Design the bottom plate of the lift body in our two wafer-handling robots: 40 a year, for a clean room. Datum: column axis, y to the rear, and the plate's top face.

- Spine above, 230 x 15 mm, y 122 to 137: M6 threads at (±80, 129.5).
- Lift motor below, at (0, 103): pilot 50 mm, 3 high; four M4 screws on a 70 mm circle, at 45°. Its 30 mm coupling goes in first, from below.
- Stop bumpers, M5 studs, at (±75, 79). Driven onto them, the lift presses with 1,080 N plus at most 294 N of weight.
- Up to six cable sockets and one hose union, all M14x1 with 17 mm hexagons, left of the axis.
- Wire stay: M4 screws at (-98, -91) and (-72, -91). The loom's loop dips through between (0, 0) and (-39, -87).
- Covers: inner faces at x ±115 and y -108; one M4 screw in front, at x 0 and 6 mm below the top face.

Cooling air leaves downward.

The lift's motor, stops and plugs sit on this plate, so its hole positions matter most. At 40 a year I mill it from 12 mm 6061 plate, from both sides, and anodise it.

A step 2 mm deep along the rear edge locates the spine. Two M6 screws hold it, their heads sunk in the underside. On a hard stop, 1,374 N x 50.5 mm = 69 N m reaches the line of these screws. There 208 x 10 mm of section is left, which gives about 20 MPa.

The motor's pilot sits in a 50 mm bore, 4 mm deep. The hole above it is 34 mm, so that the 30 mm coupling passes from below.

Seven M14x1 threads stand 30 mm apart, which leaves room for a spanner round each 17 mm hexagon. The loom gets a slot 30 mm wide, and the air an opening of 70 x 110 mm. The front edge has one M4 thread for the covers.

The model, in build123d:

```python
"""Robot foot."""

import math
from build123d import *

def grid(xs, ys):
    return [(x, y) for x in xs for y in ys]


def pair(x, y=0):
    return [(-x, y), (x, y)]


def polar(r, angle):
    return r * math.cos(math.radians(angle)), r * math.sin(math.radians(angle))


def circle_of(n, d, start=0):
    return [polar(d / 2, start + 360 * k / n) for k in range(n)]


def about(centres, points):
    return [(cx + x, cy + y) for cx, cy in centres for x, y in points]


CLEAR = {3: 3.4, 4: 4.5, 5: 5.5, 6: 6.6}
COUNTERBORE = {3: 6.5, 4: 8, 5: 9.5, 6: 11}
REGISTER = 2
LEAD_IN = 0.5
FLANGE_T = 12
SCREW_Y = 103
BODY_HALF, BODY_FRONT, SPINE_Y, SPINE_T, BODY_FLOOR = 115, -108, 122, 15, -500
SPINE_SCREWS = grid((-80, 0, 80), (SPINE_Y + SPINE_T / 2,))
BODY_FRONT_SCREWS = [(0, BODY_FLOOR - FLANGE_T / 2)]
RAIL_X = 75
BLOCK_H = 28
CHEEK_T = 30
CHEEK_Y = SPINE_Y - BLOCK_H - CHEEK_T / 2
MOTOR_SCREWS = circle_of(4, 70, 45)
MOTOR_PILOT = 50
STAY_SCREWS = grid((-98, -72), (-91,))
FOOT_SOCKETS, FOOT_UNION = [*grid((-92,), (-62, -32, -2, 28)), (-62, -2), (-62, -32)], (-62, 28)
CUT, MIDDLE = Mode.SUBTRACT, [(0, 0)]
XY = Plane.XY
XZ = Plane.XZ


def block(x0, x1, y0, y1, z0, z1, r=0, on=XY, mode=Mode.ADD):
    pad(x1 - x0, y1 - y0, z0, z1, [((x0 + x1) / 2, (y0 + y1) / 2)], r, on, mode)


def pad(w, h, z0, z1, at=MIDDLE, r=0, on=XY, mode=Mode.ADD, turn=0):
    with BuildSketch(on.offset(z0)) as sketch:
        with Locations(*at):
            if r:
                RectangleRounded(w, h, r, rotation=turn)
            else:
                Rectangle(w, h, rotation=turn)
    extrude(sketch.sketch, amount=z1 - z0, dir=on.z_dir, mode=mode)


def boss(d, z0, z1, at=MIDDLE, on=XY, mode=Mode.ADD):
    with BuildSketch(on.offset(z0)) as sketch:
        with Locations(*at):
            Circle(d / 2)
    extrude(sketch.sketch, amount=z1 - z0, dir=on.z_dir, mode=mode)


def holes(d, z0, z1, at=MIDDLE, on=XY):
    boss(d, z0, z1, at, on, CUT)


def counterbored(m, face, far, at, on=XY):
    """Holes for cap screws whose heads sink 0.5 under the level "face"."""
    holes(CLEAR[m], face, far, at, on)
    holes(COUNTERBORE[m], face, face + math.copysign(m + 0.5, far - face), at, on)


def bored(d, mouth, floor, at=MIDDLE, on=XY):
    """An H7 seat with a lead-in at its mouth."""
    holes(d, mouth, floor, at, on)
    with Locations(*[on.location * Pos(x, y, mouth) * Rot(180 * (floor < mouth), 0, 0) for x, y in at]):
        Cone(d / 2 + LEAD_IN, d / 2, LEAD_IN, align=(Align.CENTER, Align.CENTER, Align.MIN), mode=CUT)


def slot(start, end, width, z0, z1, on=XY):
    with BuildSketch(on.offset(z0)) as sketch:
        SlotCenterPoint((Vector(start) + Vector(end)) / 2, end, width)
    extrude(sketch.sketch, amount=z1 - z0, dir=on.z_dir, mode=CUT)


with BuildPart() as part:
    block(-BODY_HALF, BODY_HALF, BODY_FRONT, SPINE_Y + SPINE_T, -FLANGE_T, 0, r=3)
    block(-BODY_HALF, BODY_HALF, SPINE_Y, SPINE_Y + SPINE_T, -REGISTER, 0, mode=CUT)  # locates the spine
    counterbored(6, -FLANGE_T, 0, SPINE_SCREWS[::2])
    bored(MOTOR_PILOT, -FLANGE_T, -8, [(0, SCREW_Y)])
    holes(34, -FLANGE_T, 0, [(0, SCREW_Y)])
    holes(4, -FLANGE_T, 0, about([(0, SCREW_Y)], MOTOR_SCREWS) + STAY_SCREWS)
    holes(5, -FLANGE_T, 0, pair(RAIL_X, CHEEK_Y))
    slot((0, 0), (-39, -87), 30, -FLANGE_T, 0)  # the loom's loop dips through it
    pad(70, 110, -FLANGE_T, 0, [(60, -30)], r=12, mode=CUT)  # the way out for air
    holes(14, -FLANGE_T, 0, FOOT_SOCKETS + [FOOT_UNION])  # M14x1
    holes(4, -BODY_FRONT, -BODY_FRONT - 10, about([(0, -BODY_FLOOR)], BODY_FRONT_SCREWS), XZ)

result = part.part
```
